Guard beside the loading-end nose of a mesh conveyor. It stops a hand in the scrap-drawer opening from reaching sideways to the chain sprocket, and holds the end of the drawer's shelf.

- Datum: centreline, loading end, floor.
- Tail shaft axis: 164 mm from the end, 893 mm high. It is adjusted 10 mm toward the end and 50 mm away.
- The belt turns at 88 mm radius and is 595 mm wide each side of centre. Chain plates begin at 602 mm.
- The shelf and a filler flange end at 581.5 mm from centre; the guard lies against them. The filler's inside bend, radius 1.5 mm, starts from a face 3.5 mm from the end.
- Foot: a rail with its top at 760 mm, reaching 50 mm from the end.
- Above: an end cap at 985 mm high, up to 38 mm from the end; beyond it a cover bar at 990 mm.
- Load: hands and scraps. Wet, alkaline. 80 a year.

The plate has to follow the belt closely, yet stay clear when the shaft is set right out.

Its inner edge is therefore an arc of 106 mm radius about the shaft's normal place. That leaves 18 mm to the belt, and still 106 − 88 − 10 = 8 mm with the shaft 10 mm nearer the end. The arc covers about 56° above and below the shaft's level, where a hand from the drawer opening would arrive.

The arc alone doesn't keep that hand out. With the shaft 50 mm away from the end the gap is 106 − 88 + 50 = 68 mm, and the shaft comes near that place once two links are taken out of a stretched belt. Even the normal 18 mm lets a finger through to the chain. The guard therefore has two holes tapped M6, 80 mm from the end and 80 mm above and below the shaft's level. They hold a second 4 mm plate on its outer face, which is reset whenever the shaft is moved.

The second plate is a piece of its own, and is asked for with these sizes. Its arc of 93 mm radius about the shaft leaves 5 mm to the belt's cross rods. It reaches 149 mm ahead of the shaft and 90 mm above and below it. Its two slots for M6 x 8 screws are 60 mm between centres, from 74 to 134 mm ahead of the shaft. With the shaft right back, a slit of up to 7 mm is left between the two plates, but the chain is 55 mm further in.

That stops a hand, but not yet every finger. The mesh runs straight between rods 72° apart, so midway it lies only 67 mm from the shaft, and the gap opens to 93 − 67 = 26 mm. No fixed plate can follow that. The designers of drawer and controls are therefore asked for a coded magnetic switch M18 under the shelf, with its magnet in the drawer, that stops the belt as soon as the drawer is drawn.

It is a flat 4 mm plate of stainless 304, laser-cut, tumbled to take off the sharp edges, and then tapped. Lying from 581.5 to 585.5 mm, it stays 16 mm clear of the chain plates, and the second plate 12 mm. In front of the arc it is 53 mm wide, and it stands on the rail with a 45 mm foot, TIG-welded there and to shelf and filler.

The front edge starts 5 mm from the end, which clears the filler's bend. The top is at 983 mm under the end cap and 985 mm behind it. The plate is symmetrical through its thickness, so one cut serves both sides.

The part in build123d (millimetres):

```python
"""Nose cheek. Stands on the end rail, holds the end of the drawer's shelf, and screens the tail sprocket.
x is measured from the plate's mid-thickness, y from the loading end, and z from the rail's top, 760 above the floor."""

from build123d import *

T = 1.5  # skin sheet; every fold has an inside radius of one thickness
RELIEF = 2  # notch at the end of a bend
TUBE, TUBE_WALL = 50, 2
UNDER_Z = 710
BED_Z = UNDER_Z + TUBE
TABLE_Z = 1000
SILL_LIP = 15
COVER_LIP = 15
CHEEK_NOSE = 105
CHEEK_R = 106
LUG_T = 4
PITCH = 50.8
SPAN_LINKS = 111
HEAD_Y = 5803
SHAFT_Z = 893
TAIL_Y = HEAD_Y - SPAN_LINKS * PITCH
SLIDER_SCREWS = [(80, SHAFT_Z + s * 80) for s in (1, -1)]  # tapped M6, for the second plate that is reset with the shaft


def along(x=0):
    """The plane at x, with y and z as its own axes."""
    return Plane.YZ.offset(x)


def boss(plane, d, length, at=((0, 0),), bore=0, mode=Mode.ADD):
    with BuildSketch(plane) as s:
        with Locations(*at):
            Circle(d / 2)
            if bore:
                Circle(bore / 2, mode=Mode.SUBTRACT)
    extrude(s.sketch, amount=length, dir=plane.z_dir, mode=mode)


def drill(plane, d, depth, at=((0, 0),)):
    boss(plane, d, depth, at, mode=Mode.SUBTRACT)


def prism(plane, corners, length, mode=Mode.ADD):
    with BuildSketch(plane) as s:
        Polygon(*corners, align=None)
    extrude(s.sketch, amount=length, dir=plane.z_dir, mode=mode)


front, top, step = TUBE_WALL + 2 * T, TABLE_Z - COVER_LIP, TABLE_Z - SILL_LIP - RELIEF
outline = [(front, BED_Z), (TUBE, BED_Z), (CHEEK_NOSE, 2 * SHAFT_Z - top), (CHEEK_NOSE, top), (TUBE, top), (TUBE, step), (front, step)]
with BuildPart() as p:
    prism(along(-LUG_T / 2), [(y, z - BED_Z) for y, z in outline], LUG_T)
    drill(along(-LUG_T / 2), 2 * CHEEK_R, LUG_T, [(TAIL_Y, SHAFT_Z - BED_Z)])
    drill(along(-LUG_T / 2), 6, LUG_T, [(y, z - BED_Z) for y, z in SLIDER_SCREWS])

result = p.part
```
